- **Datum:** the axis and mid-plane of a gearbox needle bearing.
- **Job:** space 24 rollers evenly, keep them parallel to the axis, and hold them when the shaft is out.
- **Rollers:** 2.5 x 15.8 mm, running on a 32.525 mm pitch circle. They are pressed in from the bore, after the cage is in place.
- **Outer ring:** 20 mm wide. Two ribs with 33 mm bores start 8.05 mm from the mid-plane on each side. The cage enters through one of them and is centred by both.
- **Shaft:** 30 mm, never to be touched. It enters blind with a lead-in 0.54 mm deep, so rollers may hang inward only a little less than that.
- **Motion:** up to 3,700 rpm, pushed round by the rollers.
- **Environment:** gear oil, -30 to 110 °C, which must pass between the rollers.
- **Quantity:** 200,000 a year.

The bars must spring when a roller is pressed in, yet resist wear in hot oil. That suits 16MnCr5 strip: punched, rolled, welded, then case-hardened and phosphated.

An outside diameter of 32.9 mm, ground to size, slides through the ribs with 0.1 mm to spare. It also reaches past the pitch circle, so the bars' thick ends guide each roller on a flank. The 30.6 mm bore stays 0.3 mm a side off the shaft, or 0.25 mm with the cage to one side.

The windows are 16.1 mm long and 2.52 mm wide at the bore, which alone would let a roller through. Two lips on each flank close the gap to 2.35 mm, give or take 0.02 mm. They sit near mid-bar, where it bends most easily.

The middle of each bar, over about 10 mm, is thinned from outside to 0.4 mm. Oil passes there, and the lips stay clear of a running roller while the cage is centred. With the shaft out, a roller drops 0.27 mm, or 0.32 mm with the cage's float. With the lip gap at its widest, 2.37 mm, that becomes 0.355 mm. The roller can then tip over the lips' ends, 3.25 mm from mid-bar, until its other end meets the raceway. The low end hangs 0.355 x 15.8 / 11.15 = 0.50 mm, which leaves 0.04 mm of the 0.54 mm lead-in. Hence the close fit in the ribs and the narrow limits on the lips: with 0.2 mm of play and a gap of up to 2.39 mm, a tipped end would hang 0.64 mm, and the lead-in would miss it. Blind entry is still to be tested.

CAD program (CadQuery, mm):

```python
"""Cage. Two end rings and a stepped bar between each pair of rollers; the origin is its middle."""

import cadquery as cq

SHAFT_D = 30  # runs on a hardened, ground shaft 30 h5
BORE_PLAY = 0.025  # 30 F6 under the rollers, +0.020 to +0.033: each gauged ring gets rollers of one 2 micron band
ROLLERS = 24
ROLLER_D = 2.5
ROLLER_L = 15.8
PITCH_D = SHAFT_D + BORE_PLAY + ROLLER_D
RACE_D = PITCH_D + ROLLER_D
END_PLAY = 0.3  # rollers between the ribs and in the windows
RACE_W = ROLLER_L + END_PLAY
RIB_D = 33
CAGE_ID = 30.6
CAGE_W = 19
CAGE_PLAY = 0.1  # on the diameter, in the rib bores that centre it; with more, a tipped roller hangs too low for the shaft's lead-in
CAGE_OD = RIB_D - CAGE_PLAY  # past the pitch circle: both ends of each bar guide the roller on a flank
CAGE_EDGE_R = 0.2  # as tumbled
STEP_D = 31.4  # the middle of each bar is thinned from outside, to pass oil and keep the lips off the running roller
STEP_W = 10  # at its floor, between flanks of 45 degrees
STEP_R = 0.4
WINDOW_W = ROLLER_D + 0.02  # at the cage's bore; the walls are radial, so it widens outward
WINDOW_CORNER_R = 0.5
LIP_GAP = ROLLER_D - 0.15  # at the bore, shaved to +-0.02; with the shaft out the roller drops 0.3 onto two lips on each bar
LIP_L = 1.5
LIP_SPACING = 5  # near the middle of the bar, where it springs aside most easily
LIP_RAMP = 0.5


def window_outline(diameter):
    """Corners of a cage window (across, along); it widens in step with the diameter."""
    wall, lip = (width / 2 * diameter / CAGE_ID for width in (WINDOW_W, LIP_GAP))
    near, far = (LIP_SPACING - LIP_L) / 2, (LIP_SPACING + LIP_L) / 2
    quarter = [(wall, near - LIP_RAMP), (lip, near), (lip, far), (wall, far + LIP_RAMP), (wall, RACE_W / 2)]
    side = [(u, -v) for u, v in reversed(quarter)] + quarter
    return side + [(-u, -v) for u, v in side]


def window_sketch(diameter):
    """The window's outline with its four end corners rounded."""
    outline = window_outline(diameter)
    return cq.Sketch().polygon(outline + outline[:1]).vertices("<Y or >Y").fillet(WINDOW_CORNER_R).reset()


window = (
    cq.Workplane("YZ")
    .workplane(offset=SHAFT_D / 2)
    .placeSketch(
        window_sketch(SHAFT_D),
        window_sketch(RACE_D).moved(cq.Location(cq.Vector(0, 0, (RACE_D - SHAFT_D) / 2))),
    )
    .loft(ruled=True)
)
windows = cq.Workplane("XY").polarArray(0, 0, 360, ROLLERS).eachpoint(lambda loc: window.val().moved(loc))

depth = (CAGE_OD - STEP_D) / 2
section = (
    cq.Sketch()
    .polygon(
        [
            (CAGE_ID / 2, -CAGE_W / 2),
            (CAGE_OD / 2, -CAGE_W / 2),
            (CAGE_OD / 2, -STEP_W / 2 - depth),
            (STEP_D / 2, -STEP_W / 2),
            (STEP_D / 2, STEP_W / 2),
            (CAGE_OD / 2, STEP_W / 2 + depth),
            (CAGE_OD / 2, CAGE_W / 2),
            (CAGE_ID / 2, CAGE_W / 2),
            (CAGE_ID / 2, -CAGE_W / 2),
        ]
    )
    .vertices(">>X[1]")
    .fillet(STEP_R)
    .reset()
    .vertices("<Y or >Y")
    .fillet(CAGE_EDGE_R)
    .reset()
)
cage = cq.Workplane("XZ").placeSketch(section).revolve(360, (0, 0, 0), (0, 1, 0)).cut(windows)

result = cage
```
